A wafer polisher's turntable throws slurry outward at nearly 6 m/s. Design the upright wall of the front section of its splash ring; the operator wants to see the pad's edge through it. 20 a year.

Measure from the turntable's axis and the deck's top. The wall stands on a flat acrylic flange, 3 mm thick, from radius 350 to 382 mm, which runs from -123 to -72.5 degrees. The flange's M4 screws are on radius 372 in 5.5 mm holes, with heads 7 mm across. At the -72.5 degree end a strip on the neighbouring section overlaps the wall from outside; its inner face is at radius 358. The strip is 4 mm thick, reaches back to -75 degrees and begins 3 mm above the deck, right on top of this section's flange. This section must lift out alone, for cleaning.

A slurry arm sweeps over the other end, its underside 30 mm above the deck. The wall carries no load but splashes and wiping.

Being able to see through it and to join it to an acrylic flange both point to acrylic, which cements well to itself. A strip is warmed and bent over a round form. That needs only a simple former.

The outer face is at radius 358 mm, flush with the inner face of the neighbour's overlapping strip, and that joint has no glue or sealant. The flange's holes leave 0.75 mm to set the wall inward, so that it slides there. With the flange at its full width, though, the section can't be lifted straight out alone: the strip stands over the last 2.5 degrees of its flange, about 16 mm, and holds it down. The flange's designer is therefore asked to cut it back to -75.5 degrees everywhere outside radius 358, which clears the strip's end by 0.5 degrees, about 3 mm; until that is done, this need is missed. The wall suits the cut flange as it is: it stands on the 8 mm inside radius 358, which still run to -72.5 degrees. With 4 mm of thickness the inner face is at 354, and the wall stands wholly on the flange. The screw heads begin at 368.5, which leaves 10.5 mm for a tool.

Its height is 25 mm. On the 3 mm flange the top comes to 28 mm above the deck, 2 mm under the slurry arm.

The wall runs the flange's full arc of 50.5 degrees, about 314 mm along its middle. Its ends are plain and it has no holes, because the flange does the fastening.

CAD program (CadQuery, mm):

```python
"""Front ring wall. z = 0 is its foot on the flange, 3 mm above the deck's top."""

import math
import cadquery as cq

RING_R = 354
RING_T = 4
RING_H = 25
FRONT_ARC = (-123, -72.5)


def polar(radius, angle):
    a = math.radians(angle)
    return (radius * math.cos(a), radius * math.sin(a))


def make_front_ring_wall():
    start, end = FRONT_ARC
    middle = (start + end) / 2
    outer = RING_R + RING_T
    return (
        cq.Workplane("XY")
        .moveTo(*polar(RING_R, start))
        .lineTo(*polar(outer, start))
        .threePointArc(polar(outer, middle), polar(outer, end))
        .lineTo(*polar(RING_R, end))
        .threePointArc(polar(RING_R, middle), polar(RING_R, start))
        .close()
        .extrude(RING_H)
    )


result = make_front_ring_wall()
```
